A small winch motor needs its pinion. Heights are in mm from the motor's front face.

The plain round shaft is 1.0 across and ends at 2.7; the motor's bush ends at 0.6. The pinion drives a nylon wheel whose axis is 5.72 away and whose teeth stand from 1.15 to 1.95: 48 teeth, module 0.2, pressure angle 20°, profile shift -0.5 module. The ratio is 48 : 9. Another wheel sweeps over the pinion from 4.15 up. The pinion, already on the motor, is passed through a 3.92 hole.

It must carry 0.77 mN m at stall without slipping, and turns at up to 34,000 rpm. Lightly greased, damp air, 0 to 50 °C. 100,000 a year.

The load is tiny: 0.77 mN m at 0.9 mm pitch radius is 0.86 N on the teeth. Moulded PA6 carries that. Nine teeth at 20° would be undercut, so the profile is shifted outward by 0.5 module, which matches the wheel. The tip diameter is 2.35 mm and passes the 3.92 hole.

A plain shaft leaves only friction to drive the pinion. The bore is 0.96 mm, a press of 0.04, over about 1.7 mm of length between the chamfers. Its grip is estimated at 2 mN m, falling to about 1 when hot, and has to be tested. The press stretches the bore by 4%, about where dry PA6 yields, so the pinion is conditioned in damp air before it is pressed on.

The top is closed by a 0.8 mm cap. The pinion is pressed on until the cap meets the shaft's tip, which sets its height without a gauge: from 0.8 to 3.5, clear of the bush and of the wheel above. The single gate sits in the middle of the cap, so no weld line weakens the stretched bore.

The part in CadQuery (millimetres):

```python
"""Motor pinion. Pressed on the motor's plain shaft until its cap seats on the tip. Here z = 0 is its open end, 0.8 above the motor's front face."""

from math import acos, cos, pi, radians, sin, tan
import cadquery as cq

BORE_CHAMFER = 0.1
DECK_UNDER = 14.4  # height of the motor's front face over the base of the winch's case
DECK_TOP = 15.2  # height of the pinion's open end over the same base


class Stage:
    def __init__(self, module, pinion, pressure_angle, shift, tips, feet):
        self.module = module
        self.pinion = pinion
        self.pressure_angle = pressure_angle
        self.shift = shift  # in modules; it thickens the pinion's teeth and thins the wheel's
        self.tips = tips  # diameters of pinion and wheel
        self.feet = feet  # diameters at which their flanks run into the round roots


STAGE_1 = Stage(0.2, 9, 20, 0.5, (2.35, 9.86), (1.65, 9.22))
BACKLASH = 0.14  # in modules
PINION_Z, PINION_CAP, PINION_PRESS = DECK_TOP, 0.8, 0.04  # the press holds 2 mN m when the bore is 0.02 large, damp and has crept; stall is 0.8
MOTOR_SHAFT_D = 1.0
MOTOR_SHAFT_L = 2.7


def polar(radius, angle):
    return radius * cos(angle), radius * sin(angle)


def involute_teeth(stage, count, shift, tip_d, foot_d, first_tooth):
    """A spur gear's outline, each root one arc that is tangent to both flanks; first_tooth is the angle at which one tooth stands."""
    pressure = radians(stage.pressure_angle)
    base_r, tip_r, foot_r = stage.module * count / 2 * cos(pressure), tip_d / 2, foot_d / 2
    start_r = max(base_r, foot_r)

    def slope(r):
        return acos(min(base_r / r, 1))

    def half_angle(r):
        return (pi / 2 + 2 * shift * tan(pressure) - BACKLASH / 2) / count + tan(pressure) - pressure - tan(slope(r)) + slope(r)

    radii = [start_r + (tip_r - start_r) * (k / 4) ** 1.5 for k in range(5)]
    step, foot, tip = 2 * pi / count, half_angle(start_r), half_angle(tip_r)
    outline = cq.Workplane("XY").moveTo(*polar(foot_r, radians(first_tooth) - foot))
    for k in range(count):
        middle = radians(first_tooth) + k * step
        if start_r > foot_r:
            outline = outline.lineTo(*polar(start_r, middle - foot))
        outline = (
            outline.spline(
                [polar(r, middle - half_angle(r)) for r in radii[1:]],
                tangents=[polar(1, middle - half_angle(r) + slope(r)) for r in (start_r, tip_r)],
                includeCurrent=True,
            )
            .threePointArc(polar(tip_r, middle), polar(tip_r, middle + tip))
            .spline(
                [polar(r, middle + half_angle(r)) for r in radii[-2::-1]],
                tangents=[polar(-1, middle + half_angle(r) - slope(r)) for r in (tip_r, start_r)],
                includeCurrent=True,
            )
        )
        if start_r > foot_r:
            outline = outline.lineTo(*polar(foot_r, middle + foot))
        outline = outline.tangentArcPoint(polar(foot_r, middle + step - foot), relative=False)
    return outline.close()


def pinion_teeth(stage, toward):
    """A tooth points toward the wheel."""
    return involute_teeth(stage, stage.pinion, stage.shift, stage.tips[0], stage.feet[0], toward)


bore, depth = MOTOR_SHAFT_D - PINION_PRESS, DECK_UNDER + MOTOR_SHAFT_L - PINION_Z
pinion = (
    pinion_teeth(STAGE_1, 0)
    .extrude(depth + PINION_CAP)
    .cut(cq.Workplane("XY").circle(bore / 2).extrude(depth))
    .faces("<Z")
    .edges(cq.selectors.NearestToPointSelector((0, 0, 0)))
    .chamfer(BORE_CHAMFER)
)

result = pinion
```
